One half of the ball-shaped cover of a tilting camera, on the side away from the tilt motor. It also carries the camera on that side.

- Datum: the tilt axis and the camera's middle plane; distances run outward from that plane.
- Camera: 38 × 30 mm seen along the axis, its side face 17 mm out. Two M2 threads: 15 mm behind and 10 mm above the axis, 15 mm ahead and 10 mm below.
- One lens, 14 mm across, looks down at right angles to the axis, 9.5 mm out.
- Ball bearing 6 × 13 × 5 mm on the axis, outer face 23 mm out. It runs on a fixed hollow pivot, 7.5 mm across from the cheek to that face, and the camera's lead passes through the pivot.
- The other half has a centring lip, 60.1 mm across, that reaches 2 mm over the middle plane.
- A fixed cheek stands 27 mm out, and a fixed roof 33.4 mm above the axis. Under the roof are four M3 button heads, 1.65 mm high, on a 19 mm circle centred over the camera.
- Load on the bearing: 50 N in a hard landing.
- 60 a year.

The cover turns under a close roof, so its outside is a ball of 32 mm radius, which keeps 1.4 mm of clearance to the roof at every angle, and 0.7 mm to the screw heads under it. The wall is 1.8 mm, and the mouth's 60.4 mm bore takes the other half's lip.

The ball is cut flat 24 mm out, 3 mm short of the cheek. That flat is also what it stands on in the printer. From there the wall leans out at no more than 49° from vertical, so ASA prints it without supports.

A boss 18 mm across holds the bearing. Its seat is reamed to 13.03 mm, since a printed bore isn't round enough, and the outer ring is glued in. A 1 mm lip with an 11 mm hole stops the bearing and lets the pivot through, with the lead in it and 1.75 mm to spare all round. 50 N on 13 × 5 mm is 0.8 MPa.

Two 6 mm pillars reach in to the camera's side for its M2 screws. The lens looks out through a 14.6 mm hole.

The model, in CadQuery:

```python
"""Bearing side head."""

import math

import cadquery as cq

CLEAR = {2: 2.4, 3: 3.4, 4: 4.5, 5: 5.5}  # clearance holes
BALL_R = 32
BALL_HALF = 24
BALL_WALL = 1.8
CAMERA, CAMERA_SCREWS, LENSES = (38, 34, 30), [(-15, 10), (15, -10)], [(-9.5, 14), (9.5, 12)]  # lenses: along the tilt axis, diameter
BEARING = (6, 13, 5)
BEARING_SEAT = 13.03


def half_ball(radius, flat):
    return (
        cq.Workplane("XY")
        .lineTo(radius, 0)
        .threePointArc(
            (math.sqrt(radius**2 - (flat / 2) ** 2), -flat / 2),
            (math.sqrt(radius**2 - flat**2), -flat),
        )
        .lineTo(0, -flat)
        .close()
        .revolve(360, (0, 0, 0), (0, 1, 0))
    )


def head_half():
    """Half of the camera's ball, screwed to the camera's side."""
    pad = CAMERA[1] / 2
    half = half_ball(BALL_R, BALL_HALF).cut(half_ball(BALL_R - BALL_WALL, BALL_HALF - BALL_WALL))

    screws = cq.Workplane("XZ", origin=(0, -pad, 0)).pushPoints(CAMERA_SCREWS)
    half = half.union(screws.circle(6 / 2).extrude(BALL_HALF - pad))
    half = half.cut(screws.circle(CLEAR[2] / 2).extrude(BALL_HALF - pad))

    y, size = LENSES[0]
    lens = (
        cq.Workplane("XY", origin=(0, y, -BALL_R))
        .circle((size + 0.6) / 2)
        .extrude(BALL_R - CAMERA[2] / 2)
    )
    return half.cut(lens)


BEARING_Y = 1 - BALL_HALF  # the bearing's outer face

boss = cq.Workplane("XZ", origin=(0, BEARING_Y + BEARING[2], 0))
boss_length = BEARING_Y + BEARING[2] + BALL_HALF

result = (
    head_half()
    .union(boss.circle((BEARING[1] + 5) / 2).extrude(boss_length))
    .cut(boss.circle(BEARING_SEAT / 2).extrude(BEARING[2]))
    .cut(boss.circle((BEARING[1] - 2) / 2).extrude(boss_length))
)
```
